A camera on a robot's wrist trails loose cables. The horn gives them a firm point to be led round and tied, away from the turning wrist. 100 are needed a year.

Datum: the tool axis, with distances along it from the wrist centre.

- It screws to the end face of a plate, 38 mm from the tool axis, which spans 166 to 180 mm. The face has two M4 threads, 8 mm deep, at 173 mm, 5 mm to either side of the middle.
- A round spacer, up to 60 mm across, stands between plate and wrist. A ring 90 mm across ends at 104 mm.
- Above 180 mm the camera mount slides sideways across the plate and must pass.
- The screws are driven from outside, square to the face.
- A snagged cable may pull with 100 N.
- Corners must not cut into cables.

With the camera mount sliding past above, the horn can only grow outward and back toward the wrist. It stays below 180 mm and leans out from the plate to 81 mm from the tool axis, with its tip at 133 mm. That leaves a wide gap beside the spacer for the cables, and 29 mm to the ring behind.

I mill it from a block of 6061 aluminium, 20 mm thick, in three set-ups. Bent sheet would be lighter, but its thin edges would press into the cables. The corners round the tip have 4 mm radii. A cable led round the horn also bends over the edges along the two flat sides, and square ones can cut it. So these edges are rounded by 2 mm, from 168.5 mm down to and round the tip. That takes the third set-up, with the horn turned over to reach its second flat side. Above 168.5 mm they stay square: the 7 mm screw heads reach to 1.5 mm from the flat sides, and would overhang a rounded edge.

The narrowest section is about 20 × 20 mm. 100 N at the tip bends it with roughly 3 MPa. Pulled straight outward, the tip asks 100 × 46 / 6 / 2 = 380 N of each screw. Two 4.5 mm holes run through the 24 mm deep root, so M4 × 30 screws reach 6 mm into the plate.

The model, in FreeCAD:

```python
"""Cable horn. Y runs along the tool axis from the wrist centre, and X is the distance from that axis, negative on the horn's side.
The thickness runs from Z = 0 to 20, so the middle of the plate's face is at Z = 10."""

import math
import FreeCAD as App
import Part
from FreeCAD import Vector

X, Z = Vector(1, 0, 0), Vector(0, 0, 1)
CLEAR = {3: 3.4, 4: 4.5, 5: 5.5, 6: 6.6, 8: 9, 10: 11, 16: 17.5}
HORN, HORN_T, HORN_BOLTS = [(-38, 179), (-38, 166), (-46, 154, 40), (-58, 133, 4), (-75, 133, 4), (-82, 144, 4), (-62, 166, 5), (-62, 179)], 20, [(-5, 173), (5, 173)]
ROUND_R, ROUND_FROM = 2, 168.5  # edges that cables bend over, from just below the screw heads to the tip; the 40 in HORN leads the rounding through a slight bend


def outline(points):
    """A polygon; a third number is that corner's radius."""
    corners = [Vector(p[0], p[1], 0) for p in points]
    bends = []
    for i, p in enumerate(points):
        corner = corners[i]
        if len(p) < 3:
            bends.append([corner])
            continue
        r = p[2]
        u = (corners[i - 1] - corner).normalize()
        v = (corners[(i + 1) % len(corners)] - corner).normalize()
        half = u.getAngle(v) / 2
        length = r / math.tan(half)
        middle = corner + (u + v).normalize() * (r / math.sin(half) - r)
        bends.append([corner + u * length, middle, corner + v * length])
    edges = []
    for i, bend in enumerate(bends):
        if len(bend) == 3:
            edges.append(Part.Arc(*bend).toShape())
        edges.append(Part.LineSegment(bend[-1], bends[(i + 1) % len(bends)][0]).toShape())
    return Part.Face(Part.Wire(edges))


root = Part.makeBox(HORN[0][0] - HORN[-1][0], HORN[0][1] - ROUND_FROM, HORN_T, Vector(HORN[-1][0], ROUND_FROM, 0))

horn = outline([(HORN[0][0], ROUND_FROM), *HORN[1:-1], (HORN[-1][0], ROUND_FROM)]).extrude(Z * HORN_T)
sides = [edge for edge in horn.Edges if edge.BoundBox.ZLength < 1]
horn = horn.makeFillet(ROUND_R, [edge for edge in sides if edge.CenterOfMass.y < ROUND_FROM - 0.1])
horn = horn.fuse(root).removeSplitter()  # added after the rounding, so that its edges stay square
for y, z in HORN_BOLTS:
    horn = horn.cut(Part.makeCylinder(CLEAR[4] / 2, HORN[0][0] - HORN[-1][0], Vector(HORN[-1][0], z, HORN_T / 2 + y), X))

result = horn
Part.show(result)
```
